A forearm prosthesis stays on by gripping the arm just above the elbow's two bony points. This pad is the springy grip on one side.

Distances are from a line through the arm's middle, parallel to the pad's width.
- It is glued into a pocket of the rigid socket: 32.3 mm long, 10.3 mm wide, round ends. The pocket's floor is a cylinder of 33.5 mm radius about the line.
- The rigid wall beside it stands about 30.5 mm out.
- The bony point passes at 29.5 mm. Above it, the arm's surface lies at 25 mm, and the pad should touch it there.
- The pair holds up an arm of 9 N, and lets the wearer pull it on or off with 80 N at most.
- Daily sliding on skin, with sweat.
- 400 a year.

The pad has to give way by 4.5 mm, fill the gap again, and take up no sweat. Closed-cell foam does this, and pressing it in a mould leaves a smooth skin that wipes clean.

Its back follows the pocket's floor at 33.5 mm radius, so that it beds all over. The outline, 32 x 10 mm with round ends, leaves 0.15 mm all round in the pocket. The face lies at 25 mm, which makes the pad 8.5 mm thick in the middle. As the bony point passes, 33.5 - 29.5 = 4 mm is left, a squeeze of 53%. A pad only as thick as the 5.5 mm that stands out of the wall would be squeezed by 4.5 / 5.5 = 82%.

The edge of the face is rounded by 3 mm, so that skin slides over it both ways. The pull to get the arm on and off depends on the foam's grade and is to be tested.

The model, in build123d:

```python
"""Ear pad."""

from build123d import *

KEEP = Mode.INTERSECT
EAR_PAD = (32, 10, 3)
EAR_PAD_CREST = 25
EAR_PAD_BACK = 33.5


def rod(d, start, end):
    way = Vector(end) - Vector(start)
    return Solid.make_cylinder(d / 2, way.length, Plane(start, z_dir=way))


def ear_pad_back():
    return rod(2 * EAR_PAD_BACK, (0, -EAR_PAD[0], 0), (0, EAR_PAD[0], 0)).rotate(Axis.Y, 90)


with BuildPart() as pad:
    with BuildSketch(Plane.XY.offset(EAR_PAD_CREST)):
        SlotOverall(*EAR_PAD[:2])
    extrude(amount=EAR_PAD[1])
    fillet(pad.edges().group_by(Axis.Z)[0], EAR_PAD[2])
    add(ear_pad_back(), mode=KEEP)

result = pad.part
```
